Petrol entering a motorcycle's fuel tap must first pass this part, which stands up inside the tank and carries two bought ribbons of 200 micron polyamide mesh, 80 x 6 mm. Measured from the mouth of the tap's neck, it plugs by hand into a socket 10.1 mm wide there, narrowing 1.5° a side for 12.5 mm; above the mouth it passes a 10.2 mm bore, may rise 93 mm, and must let petrol in from below the tank floor, which is 13.5 mm up. A 4 mm standpipe, 1.4 mm off centre, rises 40.5 mm inside it. Owners pull it out to clean it; 30,000 a year.

Mesh, windows and a gripping foot in one piece call for injection moulding. PA6 resists petrol and is moulded round the two ribbons, which lie on the core.

The foot is 6 mm long with the socket's own 1.5° taper, so it grips when pushed and lets go when pulled. A foot slightly off size only seats higher or lower.

Above the mouth the tube tapers from 9.7 to 9.4 mm. With its 0.15 mm parting seams it is 10.0 mm, which passes the 10.2 mm bore. Inside, 8.3 mm narrows by 0.55° a side to free the long core, and still leaves 0.3 mm beside the standpipe's mouth.

Each side has three windows, 23 x 3 mm, about 410 mm² in all. The lowest start 4 mm above the mouth, below the tank floor. Each ribbon reaches 2.5 mm past the end windows. The closed tip stands 85 mm up.

CAD program (FreeCAD, mm):

```python
"""Filter tube. Z runs up from the foot's lower end; the mouth of the tap's neck is at Z = FOOT_L."""

from math import radians, sin, tan
import FreeCAD as App
import Part
from FreeCAD import Vector

DRAFT = 1.5
CHAMBER_D = 10.1
CHAMBER_TAPER = 1.5
FILTER_L, FILTER_D, FILTER_TIP_D, FILTER_TIP_R, SEAM_W, SEAM_H = 91, 9.7, 9.4, 3.5, 0.5, 0.15
WINDOWS, WINDOW_PITCH, WINDOW_MIDDLE, WINDOW_L, WINDOW_W = 3, 26, 47.5, 23, 3  # on the tube's flanks, their full shape
FOOT_L, FOOT_GRIP, FOOT_LEAD = 6, 0.03, 0.2  # pushed into the chamber's taper until it grips; about 40 N pulls it out to be cleaned
FILTER_BORE, FILTER_DRAFT, FILTER_CAP = 8.3, 0.55, 1.3
MESH_L, MESH_W, MESH_T = 80, 5.5, 0.15  # a 200 micron weave that lets petrol through


def lean(length, angle):
    return length * tan(radians(angle))


def outline(corners, inset=0):
    """A closed wire in the XZ plane through corners of x, z and radius, moved inwards by inset."""
    points = [Vector(x, 0, z) for x, z, _ in corners]
    turns = []
    for i, (_, _, radius) in enumerate(corners):
        back = (points[i - 1] - points[i]).normalize()
        ahead = (points[(i + 1) % len(points)] - points[i]).normalize()
        half = back.getAngle(ahead) / 2
        inward = (back + ahead).normalize()
        tip = points[i] + inward * (inset / sin(half))
        if radius:
            r = radius - inset
            setback = r / tan(half)
            turns.append((tip + back * setback, tip + inward * (r / sin(half) - r), tip + ahead * setback))
        else:
            turns.append((tip,))

    edges = []
    for turn, following in zip(turns, turns[1:] + turns[:1]):
        if len(turn) == 3:
            edges.append(Part.Arc(*turn).toShape())
        edges.append(Part.LineSegment(turn[-1], following[0]).toShape())
    return Part.Wire(edges)


def tapered(corners, depth, angle):
    """A block with round corners, from the XZ plane towards -Y, that narrows by its draft."""
    end = outline(corners, lean(depth, angle))
    end.translate(Vector(0, -depth, 0))
    return Part.makeLoft([outline(corners), end], True, True)


def mirrored(shape):
    """The same shape on the other side of the XZ plane."""
    return shape.mirror(Vector(0, 0, 0), Vector(0, 1, 0))


def cone(d, length, angle):
    """A round boss or core along Z that narrows by its draft."""
    return Part.makeCone(d / 2, d / 2 - lean(length, angle), length)


def filter_core():
    """The tapered room inside the filter."""
    length = FILTER_L - FILTER_CAP
    core = cone(FILTER_BORE, length, FILTER_DRAFT)
    rim = [e for e in core.Edges if all(v.Z > length - 0.001 for v in e.Vertexes)]
    return core.makeFillet(FILTER_TIP_R - FILTER_CAP, rim)


def make_mesh():
    """Room for a flat ribbon behind each row of windows, curved as it lies on the mould's core."""
    start = WINDOW_MIDDLE - MESH_L / 2
    bore = FILTER_BORE - 2 * lean(start, FILTER_DRAFT)
    ribbons = Part.makeBox(MESH_W, 2 * FILTER_D, FILTER_L, Vector(-MESH_W / 2, -FILTER_D, 0))
    return cone(bore + 2 * MESH_T, MESH_L, FILTER_DRAFT).translated(Vector(0, 0, start)).common(ribbons)


def filter_outside():
    """The tube with its tapered foot, round tip and seam, solid."""
    top = (CHAMBER_D + FOOT_GRIP) / 2
    nose = top - lean(FOOT_L, CHAMBER_TAPER)
    side = outline([
        (0, 0, 0),
        (nose - FOOT_LEAD, 0, 0),
        (nose + lean(FOOT_LEAD, CHAMBER_TAPER), FOOT_LEAD, 0),
        (top, FOOT_L, 0),
        (FILTER_D / 2, FOOT_L + FOOT_LEAD, 0),
        (FILTER_TIP_D / 2, FILTER_L, FILTER_TIP_R),
        (0, FILTER_L, 0),
    ])
    tube = Part.Face(side).revolve(Vector(0, 0, 0), Vector(0, 0, 1), 360)

    # Seam along the parting
    foot, tip = FILTER_D / 2 + SEAM_H, FILTER_TIP_D / 2 + SEAM_H
    base = foot + (foot - tip) * FOOT_L / (FILTER_L + SEAM_H - FOOT_L)  # its sides run on to Z = 0, then the foot is cut free
    r = FILTER_TIP_R + SEAM_H
    seam = [(-base, 0, r), (base, 0, r), (tip, FILTER_L + SEAM_H, r), (-tip, FILTER_L + SEAM_H, r)]
    ridge = tapered(seam, SEAM_W / 2, 40)
    ridge = ridge.fuse(mirrored(ridge))
    ridge = ridge.cut(Part.makeBox(2 * FILTER_D, FILTER_D, FOOT_L, Vector(-FILTER_D, -FILTER_D / 2, 0)))
    return tube.fuse(ridge.removeSplitter()).removeSplitter()


def filter_windows():
    """Three narrow windows in a row on each side."""
    x, z, r = WINDOW_W / 2, WINDOW_L / 2, WINDOW_W / 4
    window = tapered([(-x, -z, r), (x, -z, r), (x, z, r), (-x, z, r)], FILTER_D / 2, -DRAFT)
    opposite = mirrored(window)
    windows = []
    for i in range(WINDOWS):
        height = WINDOW_MIDDLE + (i - (WINDOWS - 1) / 2) * WINDOW_PITCH
        windows.append(window.translated(Vector(0, -FILTER_BORE / 4, height)))
        windows.append(opposite.translated(Vector(0, FILTER_BORE / 4, height)))
    return Part.makeCompound(windows)


result = filter_outside().cut(filter_core()).cut(make_mesh()).cut(filter_windows()).removeSplitter()
Part.show(result)
```
